This robot elbow joins two gearboxes and their motors. Origin on the elbow axis (Y); X runs along the forearm, Z up.

- Elbow gearbox: face y = −86, pilot 118, 25.5 deep, sixteen M6 on 146. Its motor, opposite, 100 square: face y = −27, pilot 95, four M6 on 115.
- Roll gearbox, axis along X at z = 135: face x = 187, pilot 110, 24 deep, eight M6 on 134. Its motor, 80 square: face x = 117, y = 66, pilot 70, four M5 on 90. Between them a 96 mm gear (x = 140 to 152) meshes with a 42 mm pinion.
- A 32 mm cable tube on the roll axis, seal 45 x 7.
- A vacuum ejector: two M4 at x = 158, y = 57 and 91, z = 188. A harness strap: two M6 at x = 62 and 94, y = −46, z = 94.
- A 4 mm gauge hole for the zero of each axis, and an M10 thread in the side at x = 150, z = 82 for one of the three slings that lift the arm.
- Both gear spaces hold grease, to be filled and vented. The lower arm has an M10 port into the elbow gearbox, on the elbow axis.
- Stop faces for a bush at radius 100, y = −71 to −53: radial, at 7° and 102° from X towards Z.
- Loads: 630 N m at the roll face, 1,070 in emergency; 24 kN on a stop.
- Splash water. 400 a year; light.

Two crossed gear chambers in one light, stiff piece call for a cored casting. At 400 a year that means sand. A356, treated to T6 by the foundry, gives the short M6 threads their strength.

The elbow boss is 160 across, because M6 threads on a 146 circle then keep 4 mm of metal outside them. The roll barrel is 146 for the same reason, with 3 mm. Each chamber is closed by its gearbox and motor, the roll chamber also by the tube's seal. The roll chamber has M10 ports for filling and venting. The elbow chamber's two M10 ports meet in one bore before they reach it, so grease pressed into one would leave by the other. It is therefore filled through the lower arm's port, and vented here with the forearm folded back, which brings these ports to the top.

The barrel's load reaches the boss through a solid web, 51 wide, from y = −71 to −20. The barrel is centred on y = 0, so the web alone would carry it off centre. On the motor side I therefore spread the web under the barrel to about y = 16, and join them with 8 mm blends.

The stop faces are the web's edge and a rib on top of it, so a blow goes into the web. While a stop pin folds, the web's stress reaches about 190 MPa, but ordinary sand-cast A356-T6 is only sure of 165 before it yields, so a crash could bend the housing for good. The order therefore calls for a yield strength of 205 MPa in the web, shown on bars cut from a sample casting. The foundry reaches it by longer ageing, with chills in the mould to keep the thick web tough. Seats, ports and threaded holes are machined; most of the rest stays as cast and is painted.

The model, in FreeCAD:

```python
"""Elbow housing."""

import math
import FreeCAD as App
import Part
from FreeCAD import Vector

ELBOW_RISE = 135
J3_RANGE = (-167, 76)
PITCH = {3: 0.5, 4: 0.7, 5: 0.8, 6: 1.0, 8: 1.25, 10: 1.5, 12: 1.75, 16: 2.0}
TAP_DRILL = {3: 2.5, 4: 3.3, 5: 4.2, 6: 5.0, 8: 6.8, 10: 8.5, 12: 10.2, 16: 14.0}
DRILL_POINT = 0.3  # height of a 118 degree point, in diameters
MILLED = 0.05  # a seat over 100, too wide for the boring head, is this much wider, and a milled spigot this much thinner
LEAD = 0.5  # lead-in chamfer
PLUG_SEAT = (18, 1.5)  # spot face for the sealing ring of an M10 plug in a cast skin
CORD, CORD_SEAT, CORD_RECESS = 2, 2.8, 1.5  # O-ring cord; the chamfer (18 % squeeze) or the recess (25 %) that it lies in
THIN_CORD_SEAT = 1.4
PAD_BLEND = 3  # at the foot of a cast pad or rib


def polar(r, degrees):
    return r * math.cos(math.radians(degrees)), r * math.sin(math.radians(degrees))


def ring_of(d, count, start=0):
    return tuple(polar(d / 2, start + 360 * k / count) for k in range(count))


def plane_at(origin, x_dir, z_dir):
    x_dir, z_dir = Vector(*x_dir), Vector(*z_dir)
    return App.Placement(Vector(*origin), App.Rotation(x_dir, z_dir.cross(x_dir), z_dir, "ZXY"))


def facing(way, x=0, y=0, z=0):
    """The plane through a point that looks along +X, -X, +Y, -Y, +Z or -Z. Its first axis is X, or Y if it looks along X."""
    normal = [float(way[0] + "1") * (way[1] == axis) for axis in "XYZ"]
    return plane_at((x, y, z), (0, 1, 0) if way[1] == "X" else (1, 0, 0), normal)


def offset(plane, distance):
    return plane * App.Placement(Vector(0, 0, distance), App.Rotation())


def flipped(plane):
    return plane * facing("-Z")


def outline(*points):
    """A closed face through (x, y) or (x, y, corner radius)."""
    corners = []
    for k, (x, y, *radius) in enumerate(points):
        corner = Vector(x, y, 0)
        if not radius:
            corners.append((corner,))
            continue
        r = radius[0]
        back = (Vector(*points[k - 1][:2]) - corner).normalize()
        ahead = (Vector(*points[(k + 1) % len(points)][:2]) - corner).normalize()
        half = back.getAngle(ahead) / 2
        reach = r / math.tan(half)
        middle = corner + (back + ahead).normalize() * (r / math.sin(half) - r)
        corners.append((corner + back * reach, middle, corner + ahead * reach))
    edges = []
    for k, corner in enumerate(corners):
        if len(corner) == 3:
            edges.append(Part.Arc(*corner).toShape())
        edges.append(Part.LineSegment(corner[-1], corners[(k + 1) % len(corners)][0]).toShape())
    return Part.Face(Part.Wire(edges))


def oblong(x0, x1, y0, y1, radius):
    return outline((x0, y0, radius), (x1, y0, radius), (x1, y1, radius), (x0, y1, radius))


def lobe(a, b, d):
    """Two circles and the tangents between them."""
    a, b = Vector(*a), Vector(*b)
    along = (b - a).normalize() * (d / 2)
    side = Vector(-along.y, along.x, 0)
    return Part.Face(Part.Wire([
        Part.Arc(a + side, a - along, a - side).toShape(),
        Part.LineSegment(a - side, b - side).toShape(),
        Part.Arc(b - side, b + along, b + side).toShape(),
        Part.LineSegment(b + side, a + side).toShape(),
    ]))


def slab(plane, sketch, start, end):
    """Extrudes a face between two heights over a plane."""
    prism = sketch.translated(Vector(0, 0, start)).extrude(Vector(0, 0, end - start))
    return prism.transformed(plane.toMatrix())


def turned(plane, *profile):
    """Revolves (diameter, height) or (diameter, height, corner radius) about the plane's normal."""
    section = outline(*((p[0] / 2, *p[1:]) for p in profile))
    section = section.rotated(Vector(0, 0, 0), Vector(1, 0, 0), 90)
    return section.revolve(Vector(0, 0, 0), Vector(0, 0, 1), 360).transformed(plane.toMatrix())


def rod(plane, d, start, end):
    return turned(plane, (0, start), (d, start), (d, end), (0, end))


def holes(face, at, d, depth, kind="drill", through=False, sink=()):
    """Like holes in a face that looks out of the metal. kind: tap, or gauge (reamed to the bottom); sink: a counterbore's diameter and depth."""
    drill = {"drill": d, "gauge": d - 0.2}.get(kind) or TAP_DRILL[d]
    # Depth of the drill's full diameter
    drilled = depth + (2.5 * PITCH[d] if kind == "tap" and not through else 0)
    top = [(sink[0], 0), (sink[0], -sink[1]), (d, -sink[1])] if sink else [(d, 0)]
    core = [(drill, -depth), (drill, -drilled)] if drilled > depth else []
    tip = -drilled - (0 if through else DRILL_POINT * drill)
    profile = [(0, 0), *top, (d, -depth), *core, (0, tip)]
    return [turned(face * App.Placement(Vector(x, y, 0), App.Rotation()), *profile) for x, y in at]


def tapped(joint, at, size, length, grip):
    """Tapped holes for socket screws across a joint face that looks toward their heads. grip: from that face to the heads."""
    return holes(joint, at, size, math.ceil(length - grip + 1.6 * PITCH[size]), "tap")


def seat(face, steps, lead=LEAD):
    """A stepped bore in a face that looks out of the metal: (diameter, depth from the face) for each step, and a chamfer at its mouth."""
    mouth = steps[0][0]
    wall = [(mouth + 2 * lead, 0), (mouth, -lead)]
    for (d, depth), (next_d, _) in zip(steps, (*steps[1:], (0, 0))):
        wall += [(d, -depth), (next_d, -depth)]
    return [turned(face, (0, 0), *wall)]


# Servo motors
MOTOR_100 = {"flange": 10, "pilot": 95, "circle": 115, "screw": 6}
MOTOR_80 = {"square": 80, "flange": 8, "pilot": 70, "spigot": 3, "circle": 90, "screw": 5}
# Reducers: the pilot lies below the flange's seating face
J3_UNIT = {"flange": 18, "pilot": 118, "back": 25.5}
J4_UNIT = {"outer": 146, "flange": 20, "pilot": 110, "back": 24}
OVERRUN = 3  # degrees from the end of a range to its lug
SMALL_PIN = {"d": 18, "lever": 30}  # lever: from the seat's mouth to the edge of the lug


def lug_faces(pin, span, radius):
    """The joint angles of the two faces that the buffer meets on this radius."""
    buffer_d = pin["d"] + 10
    clear = OVERRUN + math.degrees(math.asin(buffer_d / 2 / radius))
    return span[0] - clear, span[1] + clear


def zero_hole(way, x=0, y=0, z=0):
    """One of two holes, on either side of a joint, that take a two-pin gauge only when the axis is at zero"""
    return holes(facing(way, x, y, z), ((0, 0),), 4, 5, "gauge")


STRAP_T = 3.42
J3_PIN_R, J3_PIN_ANGLE, J3_PIN_Y = 100, 10, -101  # the stop pin on the lower arm, which carries the bush
J3_MOUNT_Y = -86
ELBOW_BOSS_D, ELBOW_RIM_Y, ELBOW_MOTOR_Y = 160, -20, -27
WEB_Y0, WEB_TOP, WEB_EDGE, WEB_BLEND = J3_PIN_Y + SMALL_PIN["lever"], 94, 4, 8
WEB_FOOT, WEB_KNEE, WEB_X1 = polar(ELBOW_BOSS_D / 2 - 1, -35), (131, 46), 177  # the lower edge leaves the boss on a tangent
WEDGE = ((88, ELBOW_RIM_Y), (130, 26), (172, ELBOW_RIM_Y))  # in plan: on the motors' side the web spreads under the barrel
J3_CHAMBER = 42
RIB_Y, RIB_Z = -46, 106
RIB_FACE, WEB_FACE = (angle - 90 + J3_PIN_ANGLE for angle in lug_faces(SMALL_PIN, J3_RANGE, J3_PIN_R))  # the two radial faces that J3's pin meets
BARREL_D, BARREL_X0, BARREL_X1, J4_MOTOR_X = J4_UNIT["outer"], 123, 187, 117
J4_MODULE, J4_PINION_TEETH, J4_GEAR_TEETH = 1.5, 26, 62
J4_CHAMBER_D, J4_WELL_D, J4_MOTOR_RING = 102, 54, 64
J4_CHAMBER = 52
J4_TUBE_D = 32
J4_SEAL = (32, 45, 7)
J4_MOTOR_Y = J4_MODULE * (J4_PINION_TEETH + J4_GEAR_TEETH) / 2
ELBOW_PADS, ELBOW_PAD_Z = (138, 174), ELBOW_RISE + 77
EJECTOR_AT = (158, 74, ELBOW_RISE + 53)
XY = App.Placement()
J3_MOUNT = facing("-Y", 0, J3_MOUNT_Y)
J3_MOTOR = facing("-Y", 0, ELBOW_MOTOR_Y)
J4_MOUNT = facing("+X", BARREL_X1, 0, ELBOW_RISE)
J4_MOTOR = plane_at((J4_MOTOR_X, J4_MOTOR_Y, ELBOW_RISE), (0, -1, 0), (1, 0, 0))
J3_CASE_SCREWS = tapped(J3_MOUNT, ring_of(146, 16, 11.25), 6, 30, J3_UNIT["flange"])
J3_MOTOR_SCREWS = tapped(flipped(J3_MOTOR), ring_of(MOTOR_100["circle"], 4, 45), MOTOR_100["screw"], 20, MOTOR_100["flange"])
J4_CASE_SCREWS = tapped(J4_MOUNT, ring_of(134, 8, 22.5), 6, 30, J4_UNIT["flange"])
J4_MOTOR_SCREWS = tapped(flipped(J4_MOTOR), ring_of(MOTOR_80["circle"], 4, 45), MOTOR_80["screw"], 18, MOTOR_80["flange"])
J3_CASE_SEAT = seat(J3_MOUNT, ((J3_UNIT["pilot"] + MILLED, J3_UNIT["back"] + 1),), CORD_SEAT)
J3_MOTOR_SEAT = seat(flipped(J3_MOTOR), ((MOTOR_100["pilot"], ELBOW_MOTOR_Y - J3_MOUNT_Y - J3_CHAMBER),), THIN_CORD_SEAT)  # the spigot bears on 3.1 of it
J4_CASE_SEAT = seat(J4_MOUNT, ((J4_UNIT["pilot"] + MILLED, J4_UNIT["back"] + 1),), CORD_SEAT)
J4_MOTOR_SEAT = seat(flipped(J4_MOTOR), ((MOTOR_80["pilot"], MOTOR_80["spigot"] + 0.5), (J4_MOTOR_RING + 2 * CORD, MOTOR_80["spigot"] + CORD_RECESS)), 0.3)  # the O-ring lies under the spigot, which bears on 2.2
J4_SEAL_SEAT = seat(offset(J4_MOUNT, -J4_CHAMBER), ((J4_SEAL[1], J4_SEAL[2]), (J4_TUBE_D + 3, BARREL_X1 - J4_CHAMBER - J4_MOTOR_X)))
ELBOW_PAD_HOLES = holes(facing("+Z", z=ELBOW_PAD_Z), tuple((x, y) for x in ELBOW_PADS for y in (-14, 26)), 5, 6, "tap")
EJECTOR_FACE, EJECTOR_HOLES = facing("+Z", *EJECTOR_AT), ((0, -17), (0, 17))
EJECTOR_SCREWS = tapped(EJECTOR_FACE, EJECTOR_HOLES, 4, 10, 4)
ELBOW_GUIDE = facing("+Z", 78, -46, WEB_TOP)
STRAP_SCREWS = tapped(ELBOW_GUIDE, ((-16, 0), (16, 0)), 6, 12, STRAP_T)
VENT_FACE = facing("-Y", BARREL_X1 - 32, -BARREL_D / 2 - 3, ELBOW_RISE)
VENT_HOLE = holes(VENT_FACE, ((0, 0),), 10, 27, "tap", through=True, sink=PLUG_SEAT)
WEB_PLUG = holes(facing("-Y", 150, WEB_Y0, 82), ((0, 0),), 10, 20, "tap", sink=PLUG_SEAT)  # a blind lifting thread, plugged
J3_GREASE_FACE = facing("-Z", 0, -53, -ELBOW_BOSS_D / 2 - 2)
J3_GREASE = holes(J3_GREASE_FACE, ((0, 0),), 10, 31, "tap", through=True, sink=PLUG_SEAT)
J3_VENT_FACE = facing("+Y", 0, ELBOW_MOTOR_Y, -62)
J3_VENT = holes(J3_VENT_FACE, ((0, 0),), 10, 20, "tap")  # beside the motor; it runs into the grease port
RECESS_HOLES = holes(J3_VENT_FACE, ((-18, 0), (18, 0)), 4, 6, "tap")
ELBOW_ZEROS = zero_hole("-X", -(ELBOW_BOSS_D + 1) / 2, -74) + zero_hole("-Z", BARREL_X1 - 11, 0, ELBOW_RISE - BARREL_D / 2)
J4_GREASE_FACE = plane_at(Vector(BARREL_X1 - 35, 0, ELBOW_RISE) + Vector(0, *polar(BARREL_D / 2 + 1, -60)), (1, 0, 0), (0, *polar(1, -60)))
J4_GREASE = holes(J4_GREASE_FACE, ((0, 0),), 10, 25, "tap", through=True, sink=PLUG_SEAT)
J4_PAD_HOLE = holes(facing("+Y", J4_MOTOR_X + 15, J4_MOTOR_Y + MOTOR_80["square"] / 2 + 2, ELBOW_RISE - 22), ((0, 0),), 4, 6, "tap")
SIDE = facing("-Y")  # profiles on it are in x and z, and heights over it are -y


def motor_pad(motor, margin=2):
    half = motor["square"] / 2 + margin
    return oblong(-half, half, -half, half, motor["square"] / 8)


def parallel(edge, axis):
    return isinstance(edge.Curve, Part.Line) and abs(edge.tangentAt(edge.FirstParameter).dot(axis)) > 1 - 1e-6


def midpoint(edge):
    return edge.valueAt(edge.getParameterByLength(edge.Length / 2))


def new_edges(whole, *parts):
    """The edges where the parts of a fusion meet."""
    old = Part.makeCompound([e for part in parts for e in part.Edges if not e.Degenerated])
    return [e for e in whole.Edges if not e.Degenerated and Part.Vertex(midpoint(e)).distToShape(old)[0] > 1e-3]


def elbow_body():
    """A356-T6, with a yield strength of 205 MPa in the web. The web's highest stress is 53 MPa under the 630 N m at the roll face, 73 under the 1,070 of an emergency, and about 190 while a stop pin folds."""
    roll = facing("+X", 0, 0, ELBOW_RISE)
    neck = (*WEB_KNEE, 50), (WEB_X1, 76, 12), (WEB_X1, ELBOW_RISE, 6), (BARREL_X0 + 20, ELBOW_RISE, 6), (J4_MOTOR_X, WEB_TOP, 26)
    web = slab(SIDE, outline((0, 0), WEB_FOOT, *neck, (50, WEB_TOP, 8), (40, RIB_Z, 10), (*polar(RIB_Z + 4, RIB_FACE), 5)), -WEB_Y0, -WEDGE[1][1])
    plan = outline((-40, WEB_Y0), (-40, ELBOW_RIM_Y), *((*p, 20) for p in WEDGE), (BARREL_X1, ELBOW_RIM_Y), (BARREL_X1, WEB_Y0))
    web = web.common(slab(XY, plan, -60, 150)).removeSplitter()
    rims = [e for e in web.Edges
            if abs(e.CenterOfMass.y - WEB_Y0) < 1e-4
            or not (parallel(e, Vector(0, 1, 0)) or parallel(e, Vector(0, 0, 1)))]
    web = web.makeFillet(WEB_EDGE, rims)
    web = web.cut(slab(SIDE, outline((-40, 68), (52, WEB_TOP), (52, 120), (-40, 120)), 0, -RIB_Y))  # behind the rib
    web = web.cut(slab(SIDE, outline((0, 0), polar(130, WEB_FACE), polar(130, -60)), -WEB_Y0, -RIB_Y))  # the way of J3's pin
    web = web.removeSplitter()

    boss = turned(facing("+Y"), (0, J3_MOUNT_Y), (ELBOW_BOSS_D, J3_MOUNT_Y), (ELBOW_BOSS_D + 2, ELBOW_RIM_Y, 4), (0, ELBOW_RIM_Y))
    barrel = turned(roll, (0, BARREL_X0), (BARREL_D - 2, BARREL_X0, 6), (BARREL_D, BARREL_X1), (0, BARREL_X1))
    body = boss.multiFuse([barrel, web]).removeSplitter()
    feet = [e for e in new_edges(body, boss, barrel, web) if midpoint(e).x > J4_MOTOR_X or midpoint(e).y < RIB_Y - 1]
    body = body.makeFillet(WEB_BLEND, feet)
    body = body.cut(rod(facing("+Y"), ELBOW_BOSS_D - 14, ELBOW_MOTOR_Y, 0)).removeSplitter()
    for piece in (
        turned(roll, (0, J4_MOTOR_X), (52, J4_MOTOR_X), (56, BARREL_X0 + 2), (0, BARREL_X0 + 2)),
        slab(J4_MOTOR, motor_pad(MOTOR_80), 0, 28),
        turned(J4_MOTOR, (0, 20), (80, 20), (78, 58, 10), (0, 58)),
    ):
        body = body.fuse(piece).removeSplitter()
    for x in ELBOW_PADS:
        pad = slab(XY, lobe((x, -14), (x, 26), 15), ELBOW_RISE + 58, ELBOW_PAD_Z)
        joined = body.fuse(pad).removeSplitter()
        body = joined.makeFillet(PAD_BLEND, new_edges(joined, body, pad))
    body = body.fuse(slab(EJECTOR_FACE, lobe(*EJECTOR_HOLES, 14), 0, -27)).removeSplitter()
    for port in (VENT_FACE, J3_GREASE_FACE, J4_GREASE_FACE):
        body = body.fuse(rod(port, 22, -10, 0)).removeSplitter()
    return body


def elbow_room():
    """The grease chambers of J3 and of the J4 gear pair."""
    return [
        turned(J3_MOUNT, (0, 0), (106, 0), (104, -J3_CHAMBER, 3), (89, -J3_CHAMBER), (89, J3_MOUNT_Y - ELBOW_MOTOR_Y), (0, J3_MOUNT_Y - ELBOW_MOTOR_Y)),
        turned(J4_MOUNT, (0, 0), (J4_CHAMBER_D + 2, 0), (J4_CHAMBER_D, -J4_CHAMBER, 4), (0, -J4_CHAMBER)),
        turned(J4_MOTOR, (0, 0), (J4_WELL_D, 0), (J4_WELL_D, 49, 4), (0, 49)),
    ]


elbow = elbow_body()
for tools in (
    elbow_room(),
    J3_CASE_SEAT, J3_MOTOR_SEAT, J4_CASE_SEAT, J4_MOTOR_SEAT, J4_SEAL_SEAT,
    J3_CASE_SCREWS, J3_MOTOR_SCREWS, J4_CASE_SCREWS, J4_MOTOR_SCREWS,
    ELBOW_PAD_HOLES, EJECTOR_SCREWS, STRAP_SCREWS, VENT_HOLE, WEB_PLUG, J3_GREASE, J4_GREASE, J3_VENT, RECESS_HOLES, J4_PAD_HOLE, ELBOW_ZEROS,
):
    elbow = elbow.cut(tools)

result = elbow.removeSplitter()
Part.show(result)
```
